- A soft end stop for a screw-driven carriage; 2,400 needed a year.
- Datum: the flat metal seat it stands on, and the screw's axis.
- Seat: a 17 mm bore with an 18.2 mm groove, from 2.5 to 4.5 mm below the seat. A bearing starts 7 mm below it.
- A 12 mm screw turns through the middle.
- The carriage's steel face must first touch the stop 14.5 mm above the seat. Four screw heads, 2.5 mm high, leave a free circle of 22.5 mm on that face.
- Blow: 2.6 J of moving energy, with the motor still pushing at 540 N. Other parts collide 5 mm after first touch.
- It must stay in place without loose fasteners, in grease and oil mist.

The stop must absorb the blow within 5 mm. At 4 mm the total is 2.6 + 0.54 × 4 = 4.8 J, which a spring of 600 N/mm just stores.

Polyurethane of 95 Shore A suits that and stands grease. The ring is 22 mm across with a 13.2 mm bore. Its mean section is about 230 mm² over 14.5 mm of length, so a modulus near 45 MPa gives roughly 700 N/mm. Stiffness, and swelling towards the screw and the screw heads, are to be tested.

A 5 mm spigot centres it in the seat and stays 2 mm off the bearing. Its bead is 17.9 mm across, so it snaps past the 17 mm bore into the groove, and no fastener is needed.

It is moulded with the parting at the shoulder. One degree of draft widens the bore upwards from its 0.6 mm clearance round the screw.

The model, in build123d:

```python
"""Bumper."""

import math
from build123d import *

LEAD_IN = 0.4
DRAFT = 1
BASE_L = 438
STROKE, OVERTRAVEL = 300, 10
HALF_TRAVEL = STROKE / 2 + OVERTRAVEL
TONGUE_L = 8
FREE_BEARING = (6, 17, 6)
TONGUE_BORE = FREE_BEARING[1]
BODY_L = 70
OILER_T = 1.5
STOP_X = BODY_L / 2 + OILER_T
BUMPER_D, BUMPER_BORE, BUMPER_SPIGOT = 22, 13.2, 5
BEAD_H = 0.45
BEAD_AT = 2.5
BUMPER_L = BASE_L / 2 - TONGUE_L - HALF_TRAVEL - STOP_X


def outline(points, plane=Plane.XY):
    """A polygon with rounded corners."""
    with BuildSketch(plane) as sketch:
        Polygon(*(p[:2] for p in points), align=None)
        for u, v, radius in (p for p in points if len(p) == 3):
            fillet(sketch.vertices().sort_by_distance((u, v, 0))[0], radius)
    return sketch.sketch


def bumper_profile():
    """(radius, z): the spigot lies below z = 0, and its bead snaps into the groove in the seat's bore."""
    slope, seat, bore = math.tan(math.radians(DRAFT)), TONGUE_BORE / 2, BUMPER_BORE / 2
    return [(bore, -BUMPER_SPIGOT), (seat - LEAD_IN, -BUMPER_SPIGOT), (seat + BEAD_H, -BEAD_AT - 2 * BEAD_H), (seat + BEAD_H, -BEAD_AT - BEAD_H), (seat, -BEAD_AT), (seat, 0),
            (BUMPER_D / 2, 0), (BUMPER_D / 2 - BUMPER_L * slope, BUMPER_L, 0.8), (bore + (BUMPER_L + BUMPER_SPIGOT) * slope, BUMPER_L)]


with BuildPart() as bumper:
    revolve(outline(bumper_profile(), Plane.XZ), Axis.Z)

result = bumper.part
```
